A robot's cable chain lays itself down beside the traverse beam and rolls up again at 2 m/s. It needs a bed. Datum: y = 0 at the beam's side, with the bed toward -y; z = 0 on top of two hangers; x = 0 at the bed's near end.

- Chain: 95 mm wide, 35 mm high, middle at y = -73.8. Its lower run lies between x = 17 and 907 at most.
- Its fixed end stands on the bed with two M4 screws at x = 884, y = -42.3 and -105.3.
- Hangers: 28 mm wide, at x = 62 and 767, each with an M4 thread at y = -17.
- Beam: an M5 thread at the same two x, at z = 22. Other sheets fill the first 4.9 mm beside the beam.
- The chain must not wander off sideways.

Yearly need: 400.

The chain wants a smooth floor and two side walls, and that is a channel: 1.9 mm steel, laser-cut, bent twice and powder-coated.

It is 950 mm long, so the lower run is supported at both ends of the carriage's travel. Between the walls there is 123 mm for the 95 mm chain. That leaves about 9 mm on the outside and 19 mm toward the beam, but at each hanger the head of the floor's M4 screw, 7.6 mm wide, stands only 5.5 mm from the chain. So the links can land about 5 mm askew without rubbing; further in, they would ride up on that head. The walls stand 31 mm high. They guide the chain and also stiffen the floor over the 705 mm between hangers.

The inner wall starts 4.9 mm from the beam, against the sheets already there, and an M5 screw at each hanger clamps it. One M4 screw per hanger holds the floor down. Under the chain's fixed end the floor has two holes for M4 press nuts, since the sheet is too thin for a thread.

The part in build123d (millimetres):

```python
"""Chain tray."""

import math
from build123d import *

X, Y, Z = Vector(1, 0, 0), Vector(0, 1, 0), Vector(0, 0, 1)
DOWN = (Align.CENTER, Align.CENTER, Align.MAX)
THIN = 1.9
THICK = 3.04
CLEAR = {3: 3.4, 4: 4.5, 5: 5.5, 6: 6.6, 8: 9, 12: 13.5, 16: 18}
PRESS_NUT = {4: (5.5, 7, 3.2), 5: (6.5, 8, 4)}
BEAM_W = 152.4
TRAY_X, TRAY_Z = 168, 552
TRAY_AT = Pos(TRAY_X, -BEAM_W / 2, TRAY_Z)
TRAY_L = 950
TRAY_W = 132
TRAY_H = 31
HANGERS_X = (62, 767)
HANGER_SCREWS_Z = (22, 39)
TRAY_SCREW_Y = -17
X_CHAIN, X_CHAIN_RUNS = (46, 35, 95, 17), (10, 8, 9)
CHAIN_RUNG_T = 4
CHAIN_FOOT = 2.5
X_CHAIN_RISE = X_CHAIN[0] / math.tan(math.pi / 2 / X_CHAIN_RUNS[1])
X_CHAIN_PIN = Vector(1075, -150, TRAY_Z + THIN + CHAIN_FOOT + X_CHAIN[1] / 2 + X_CHAIN_RISE)  # the pin at the moving end


def facing(point, out, across=None):
    """The place at a point whose z looks along out."""
    return Plane(origin=point, x_dir=across, z_dir=out).location


def at_x(x):
    """The plane of y and z at x; it looks along +x."""
    return Plane.YZ.offset(x)


def bore(points, out, d, depth):
    """Holes into the face that looks along out."""
    with Locations(*[facing(p, out) for p in points]):
        Cylinder(d / 2, depth, align=DOWN, mode=Mode.SUBTRACT)


def clear(points, out, m, depth):
    bore(points, out, CLEAR[m], depth)


def nut_holes(points, out, m, t):
    """For press nuts."""
    bore(points, out, PRESS_NUT[m][0], t)


def folded(plane, line, t, length):
    """Extrudes a strip of sheet whose middle follows the line."""
    with BuildSketch(plane) as section:
        with BuildLine():
            FilletPolyline(*line, radius=1.5 * t)
        trace(line_width=t)
    extrude(section.sketch, length, dir=plane.z_dir)


def moved(place, points):
    """Points of a piece, as they lie when it is put in its place."""
    return [(place * Pos(p)).position for p in points]


def chain_foot_holes(chain, side):
    """Where the screws of a chain's end bracket enter its foot, on that side of the chain."""
    pitch, height, width, _ = chain
    return [(pitch / 2, y, side * (height / 2 - CHAIN_RUNG_T)) for y in (16 - width / 2, width / 2 - 16)]


def chain_links(chain, runs, pin, way, inward):
    """Places of the moving end, the links and the fixed end. The chain leaves the first pin along way, and bends toward inward."""
    before, hinges, after = runs
    turns = [0] * (before + 1) + [180 * k / hinges for k in range(1, hinges)] + [180] * (after + 1)
    places = [Plane(pin - way * chain[0], way, inward).location]
    for last, turn in zip(turns, turns[1:]):
        places.append(places[-1] * Pos(chain[0], 0, 0) * Rot(0, last - turn, 0))
    return places


X_LINKS = chain_links(X_CHAIN, X_CHAIN_RUNS, X_CHAIN_PIN, -X, -Z)
TRAY_BACK = -THIN - THICK  # two other sheets, so thick, lie between the beam and the tray at each hanger


def under(datum, link, chain, side):
    """Where the screws of a chain's end meet the sheet that it stands on."""
    return moved(datum.inverse() * link * Pos(0, 0, side * (CHAIN_RUNG_T + CHAIN_FOOT)), chain_foot_holes(chain, side))


inner, outer = TRAY_BACK - THIN / 2, THIN / 2 - TRAY_W
with BuildPart() as tray:
    folded(at_x(0), [(inner, TRAY_H), (inner, THIN / 2), (outer, THIN / 2), (outer, TRAY_H)], THIN, TRAY_L)
    clear([(x, TRAY_BACK - THIN, HANGER_SCREWS_Z[0]) for x in HANGERS_X], -Y, 5, THIN)
    clear([(x, TRAY_SCREW_Y, THIN) for x in HANGERS_X], Z, 4, THIN)
    nut_holes(under(TRAY_AT, X_LINKS[-1], X_CHAIN, -1), Z, 4, THIN)

result = tray.part
```
